The bottom of a patrol robot's chassis carries a 7 kg battery and ties the frame together. Shocks reach 3 g. Origin: its centre; x right as seen from the robot's front, y rearward, mm.

- Four 10 mm upright walls stand on it at y ±133.6 and ±226.4, with M5 threads at x ±45 and 4 mm pins, 5 long, at x ±65; the one at −65 is a diamond pin, relieved along x, so that the holes' distance may be slightly off.
- Posts with M5 threads: (±189, ±76.5).
- End covers with M4 threads, above: (±60, ±240).
- M4 screws come from above at (±120, ±35), (−172, ±18), (±61, ±96) and (±44, −180).
- A charging block's 70 × 24 boss passes down at (0, −180).
- Rubber stops, 16 across, stand at (±105, ±180).
- Room: x ±195 up to y ±103; x ±135 up to y ±222; beyond that x ±126, ending in 313 mm arcs that cross the middle line at y ±254.
- Indoor use; 20 a year.

Everything here is a flat pattern of holes, so I laser-cut a plate and drill, ream and tap it in a jig. I choose 6061-T6, 5 mm thick, anodised black with the accurate holes masked. That thickness gives an M4 screw about seven turns (5/0.7), so no nuts are needed underneath.

At 3 g the battery presses with 206 N. Over the 267 mm between the inner walls, on only 250 mm of width, that makes 206 × 267/4 over 1,042 mm³, or 13 MPa.

The waist is 389 × 205 mm and the ends are 250 mm wide, 506 mm from tip to tip. That leaves 0.5 mm to the panels round the waist and 1 mm to the end covers. The waist's corners, inner and outer, have a 9 mm radius. Holes for the wall pins are reamed to 4.03 mm, so the walls slip on and still stand square. The boss gets 0.4 mm all round.

The part in build123d (millimetres):

```python
"""Floor plate."""

import math
from typing import NamedTuple
from build123d import *

WHEELBASE = 360
ARM_LEG = 10
BUSH_FLANGE = 1
SIDE_PLAY = 0.2
KNUCKLE_W = 58
GLAND_D = 12
LEG_IN = KNUCKLE_W / 2 + SIDE_PLAY + BUSH_FLANGE  # from the axle to an arm's leg
LEG_OUT = LEG_IN + ARM_LEG
BULKHEAD_IN = LEG_OUT + SIDE_PLAY + BUSH_FLANGE
PLATE, FLOOR_Z, DECK_Z = 5, 50, 222
FLOOR_TOP, DECK_TOP = FLOOR_Z + PLATE, DECK_Z + PLATE
BAY_H = DECK_Z - FLOOR_TOP
BULKHEAD_T = 10
BULKHEAD_SCREW_X = 45
BULKHEAD_DOWEL_X = 65
DOWEL_D = 4
DOWEL_L = 10
DOWEL_TIGHT = 3.98
DOWEL_FREE = 4.03
WAIST_X, WAIST_Y = 195, 103
POST_T = 12
POST_Y = 76.5
MAST_W = 80
BATTERY_L = 300
TRAY_T = 3
CLAMP_FOOT = 32
PAD_SQUEEZED = 4
RACK_T = 2
MODULES = {  # length between the ears, width, height
    "Motor driver": (110, 56, 24), "Converter": (106, 60, 30), "Safety relay": (90, 45, 28), "Contactor": (60, 36, 38), "Fuse box": (100, 30, 22), "Regulator": (100, 44, 24),
    "Radio modem": (90, 56, 24), "Network switch": (104, 70, 26), "Computer": (170, 170, 45), "Dock contacts": (76, 30, 16),
}
EAR, EAR_T = 12, 3
DOCK_BOSS = (70, 24)
WALL = 3
OVAL_RADII, OVAL_ANGLES = (330, 155, 750), (22, 80)  # the base in plan, 459 by 542: end, corner and side arcs, and where they meet
NOSE_W = 274
NOSE_SETBACK = 6
NOSE_CORNER = 16
NOSE_TUCK = 8
NOSE_SCREW = (60, 240)
PITCH = {3: 0.5, 4: 0.7, 5: 0.8, 6: 1, 8: 1.25, GLAND_D: 1.5}
CLEAR = {3: 3.4, 4: 4.5, 5: 5.5, 6: 6.6, 8: 9}
X, Y, Z = Vector(1, 0, 0), Vector(0, 1, 0), Vector(0, 0, 1)
SIDES = (1, -1)
TOP = (Align.CENTER, Align.CENTER, Align.MAX)


class Bore(NamedTuple):
    """A hole: its mouth, the way it runs, diameter and depth. kind: "plain", "drilled" (too close for the laser), "ream" (through), "pin" (reamed 1.5 and drilled 2 deeper than its dowel goes), "tap" (through) or "blind" (tapped, drilled three pitches deeper)."""

    at: tuple
    along: Vector
    d: float
    depth: float
    kind: str = "plain"
    sink: float = 0

    @property
    def mouth(self):
        """Where a screw's head bears, with its shank in the hole."""
        return Plane(self.at, z_dir=-self.along).location


def mirrored(x, y, z):
    return [(a * x, b * y, z) for b in (-1, 1) for a in SIDES]


def clearance(points, along, size, depth, sunk=False):
    return [Bore(p, along, CLEAR[size], depth, sink=2.24 * size * sunk) for p in points]


def tapped(points, along, size, depth, kind="tap"):
    return [Bore(p, along, size, depth, kind) for p in points]


def reamed(points, along, d, depth, kind="ream"):
    return [Bore(p, along, d, depth, kind) for p in points]


def at_level(points, z):
    return [(p[0], p[1], z) for p in points]


def drill(holes):
    """Cuts the holes in the piece that is being built."""
    for hole in holes:
        with Locations(hole.mouth):
            Cylinder(hole.d / 2, hole.depth, align=TOP, mode=Mode.SUBTRACT)
            if hole.kind == "blind":
                Cylinder((hole.d - PITCH[hole.d]) / 2, hole.depth + 3 * PITCH[hole.d], align=TOP, mode=Mode.SUBTRACT)
            if hole.kind == "pin":
                Cylinder(hole.d / 2, hole.depth + 1.5, align=TOP, mode=Mode.SUBTRACT)
                Cylinder((DOWEL_D - 0.2) / 2, hole.depth + 2, align=TOP, mode=Mode.SUBTRACT)
                with Locations((0, 0, -hole.depth - 2)):
                    Cone(0, (DOWEL_D - 0.2) / 2, 0.3 * (DOWEL_D - 0.2), align=TOP, mode=Mode.SUBTRACT)
            if hole.sink:
                Cone(hole.d / 2, hole.sink / 2, (hole.sink - hole.d) / 2, align=TOP, mode=Mode.SUBTRACT)


def end_centre_y(radii):
    """Where the centre of an oval's front arc lies."""
    end, corner, side = radii
    return (end - corner) * math.cos(math.radians(OVAL_ANGLES[0])) - (side - corner) * math.cos(math.radians(OVAL_ANGLES[1]))


def nose_plan(z, inset=0.0):
    """The lower body's plan, from nose to tail."""
    r = OVAL_RADII[0] - NOSE_SETBACK - inset
    with BuildSketch(Plane.XY.offset(z)) as plan:
        Rectangle(NOSE_W - 2 * inset, 2 * r)
        for way in SIDES:
            with Locations((0, way * END_CENTRE_Y)):
                Circle(r, mode=Mode.INTERSECT)
        fillet(plan.vertices(), NOSE_CORNER - inset)
    return plan.sketch


END_CENTRE_Y = end_centre_y(OVAL_RADII)
ENDS = [Rot(0, 0, 0), Rot(0, 0, 180)]  # front and rear, or right and left
BULKHEAD_Y = [way * WHEELBASE / 2 + side * (BULKHEAD_IN + BULKHEAD_T / 2) for way in (-1, 1) for side in (-1, 1)]
BULKHEADS = [Plane((0, y + BULKHEAD_T / 2, FLOOR_TOP), x_dir=X, z_dir=-Y).location for y in BULKHEAD_Y]
POST_AT = mirrored(WAIST_X - POST_T / 2, POST_Y, FLOOR_TOP)
CLAMP_AT = ENDS[1] * Pos(0, 0, FLOOR_TOP)
CLAMP_X = BATTERY_L / 2 + PAD_SQUEEZED + TRAY_T / 2  # the middle of the clamp's and the keeper's upright
MODULE_AT = {
    "Motor driver": [end * Pos(0, -96, FLOOR_TOP) for end in ENDS], "Converter": [Pos(135, 0, DECK_TOP) * Rot(0, 0, 90)], "Safety relay": [Pos(0, 180, DECK_TOP) * ENDS[1]],
    "Contactor": [Pos(-100, 120, DECK_TOP) * ENDS[1]], "Regulator": [Pos(116, 120, DECK_TOP) * ENDS[1]], "Radio modem": [Pos(0, -180, DECK_TOP)],
    "Network switch": [Plane((0, -MAST_W / 2 - RACK_T, 445), x_dir=X, z_dir=-Y).location], "Computer": [Plane((0, MAST_W / 2 + RACK_T, 405), x_dir=Z, z_dir=Y).location],
    "Fuse box": [Plane((-CLAMP_X - TRAY_T / 2, 0, 138), x_dir=Z, z_dir=-X).location], "Dock contacts": [Pos(0, -WHEELBASE / 2, FLOOR_TOP)],
}


def ear_holes(name):
    """Where a boxed unit is screwed down."""
    length, width, _ = MODULES[name]
    rows = (-60, 60) if name == "Computer" else (0,)
    return clearance([(side * (length + EAR) / 2, y, EAR_T) for y in rows for side in SIDES], -Z, 4, EAR_T)


def under(places, holes, drop):
    """The points of the robot that lie this far down the holes of the pieces at these places."""
    return [tuple((place * h.mouth * Pos(0, 0, -drop)).position) for place in places for h in holes]


def module_points(*names):
    return [p for name in names for p in under(MODULE_AT[name], ear_holes(name), EAR_T)]


BULKHEAD_DOWELS = reamed([(side * BULKHEAD_DOWEL_X, 0, BULKHEAD_T / 2) for side in SIDES], Y, DOWEL_TIGHT, DOWEL_L / 2, "pin") + reamed([(0, BAY_H, BULKHEAD_T / 2)], -Y, DOWEL_TIGHT, DOWEL_L / 2, "pin")
FRAME_POINTS = [(side * BULKHEAD_SCREW_X, y) for y in BULKHEAD_Y for side in SIDES] + POST_AT
TRAY_SINKS = clearance(mirrored(120, 35, TRAY_T), -Z, 4, TRAY_T, sunk=True)
CLAMP_HOLES = clearance([(BATTERY_L / 2 + CLAMP_FOOT - 10, side * 18, TRAY_T) for side in SIDES], -Z, 4, TRAY_T)
FLOOR_FRAME = clearance(at_level(FRAME_POINTS, 0), Z, 5, PLATE)
FLOOR_TRAY = tapped(at_level([h.at for h in TRAY_SINKS], PLATE), -Z, 4, PLATE)
FLOOR_CLAMP = tapped(at_level(under([CLAMP_AT], CLAMP_HOLES, 0), PLATE), -Z, 4, PLATE)
FLOOR_NOSE = clearance(mirrored(*NOSE_SCREW, 0), Z, 4, PLATE)
FLOOR_TAPS = tapped(at_level(module_points("Motor driver", "Dock contacts"), PLATE), -Z, 4, PLATE)
FLOOR_DOWELS = reamed(at_level(under(BULKHEADS, BULKHEAD_DOWELS[:2], 0), PLATE), -Z, DOWEL_FREE, PLATE)


def floor_outline():
    with BuildSketch() as plan:
        add(nose_plan(0, NOSE_TUCK + WALL + 1))
        Rectangle(2 * WAIST_X - 1, 2 * WAIST_Y - 1)
        fillet([v for v in plan.vertices() if abs(v.Y) < WAIST_Y], 9)
        with Locations((0, -WHEELBASE / 2)):
            RectangleRounded(DOCK_BOSS[0] + 0.8, DOCK_BOSS[1] + 0.8, 3, mode=Mode.SUBTRACT)
    return plan.sketch


FLOOR_HOLES = FLOOR_FRAME + FLOOR_TRAY + FLOOR_CLAMP + FLOOR_NOSE + FLOOR_TAPS + FLOOR_DOWELS

with BuildPart() as floor:
    extrude(floor_outline(), PLATE)
    drill(FLOOR_HOLES)

result = floor.part
```
